Four drone batteries of 3.4 kg, each 74 x 238 x 150 mm, stand side by side at 75 mm pitch on this carrier, which hangs below the hub. From its centre, x across and y to the tail: four hangers bolt on with M5 at (±172, ±75) mm; low fences 4 mm thick stand round the packs at x = ±156 and y = ±123, each on three tabs 40 mm long at 97 mm pitch; two 30 mm straps go round everything at y = ±45; a socket with a 21 x 10.8 mm body and M3 screws at ±17 mm faces each pack at y = -148; below, a cable saddle is held by M4 at (±19, -78), and four 6.2 mm cables rise at (22, 146). The legs leave 400 mm of width; allow three times the packs' weight, outdoors, for 300 a year.

The carrier is a flat plate with many openings next to live battery terminals, so I want an insulating sheet. Phenolic laminate, 4 mm thick, is routed to shape.

It measures 390 x 324 mm. The packs weigh 133 N, and between the hangers they bend the plate with about 67 N x 97 mm = 6.5 N m. Near the middle its narrowest section, some 300 mm wide, has 800 mm³, so it carries 8 MPa, or 24 MPa in a hard landing, before the fences help.

A router leaves round ends, so each fence slot is 44.2 mm long overall. Its straight part is 40.1 mm and takes the square tab. The strap slots are 35 x 4.5 mm and lie just outside the side fences, so the straps pull the packs down and inward.

The sockets drop into 23 x 12 mm cut-outs near the front edge. The saddle's two holes are countersunk, which keeps the screw heads out of the packs' way. The cables rise through a 32 x 16 mm slot near the rear edge.

The model, in CadQuery:

```python
"""Battery tray."""

import cadquery as cq

CLEAR = {3: 3.4, 4: 4.5, 5: 5.5}  # clearance holes
GLUE = 0.1
LEG_Y = 75
TRAY = (390, 324, 4)
TRAY_CORNER = 62
TRAY_BOLT_X, TRAY_SPARES = 172, [(185, -75), (182, -55)]
FENCE_X, FENCE_Y, FENCE_TAB, FENCE_TABS = 156, 123, 40, (-97, 0, 97)
STRAP_X = 162
STRAP_Y = 45
STRAP_SLOT = (4.5, 35)
PACK_PITCH = 75
PACKS_X = [(k - 1.5) * PACK_PITCH for k in range(4)]
PLUG_Y, PLUG_SCREWS, PLUG_CUTOUT = -148, 17, (23, 12)
SADDLE_Y = -78
SADDLE_SCREWS = 19
SINK_D = 9.2
RISER_AT, RISER_SLOT = (22, 146), (32, 16)

SADDLE_HOLES = [(s * SADDLE_SCREWS, SADDLE_Y) for s in (-1, 1)]
PLUG_HOLES = [(x + s * PLUG_SCREWS, PLUG_Y) for x in PACKS_X for s in (-1, 1)]
TRAY_BOLTS = [(s * TRAY_BOLT_X, s * y) for s in (1, -1) for y in (-LEG_Y, LEG_Y)]
SPARE_BOLTS = [(s * x, y) for x, y in TRAY_SPARES for s in (-1, 1)]

TAB_SLOT = (FENCE_TAB + TRAY[2] + 2 * GLUE, TRAY[2] + GLUE)

plug_cutouts = (
    cq.Workplane("XY")
    .pushPoints([(x, PLUG_Y) for x in PACKS_X])
    .rect(*PLUG_CUTOUT)
    .extrude(TRAY[2])
    .edges("|Z")
    .fillet(2)
)

part = (
    cq.Workplane("XY")
    .rect(*TRAY[:2])
    .extrude(TRAY[2])
    .edges("|Z")
    .fillet(TRAY_CORNER)
    .cut(plug_cutouts)
)

part = (
    part.faces(">Z")
    .workplane(origin=(0, 0, 0))
    .pushPoints([(x, s * FENCE_Y) for x in FENCE_TABS for s in (-1, 1)])
    .slot2D(*TAB_SLOT)
    .cutThruAll()
    .pushPoints([(s * FENCE_X, y) for y in FENCE_TABS for s in (-1, 1)])
    .slot2D(*TAB_SLOT, angle=90)
    .cutThruAll()
    .rarray(2 * STRAP_X + STRAP_SLOT[0], 2 * STRAP_Y, 2, 2)
    .slot2D(STRAP_SLOT[1], STRAP_SLOT[0], angle=90)
    .cutThruAll()
    .pushPoints([RISER_AT])
    .slot2D(*RISER_SLOT)
    .cutThruAll()
    .pushPoints(PLUG_HOLES)
    .hole(CLEAR[3])
    .pushPoints(TRAY_BOLTS + SPARE_BOLTS)
    .hole(CLEAR[5])
    .pushPoints(SADDLE_HOLES)
    .cskHole(CLEAR[4], SINK_D, 90)  # screw heads flush under the packs
)

result = part
```
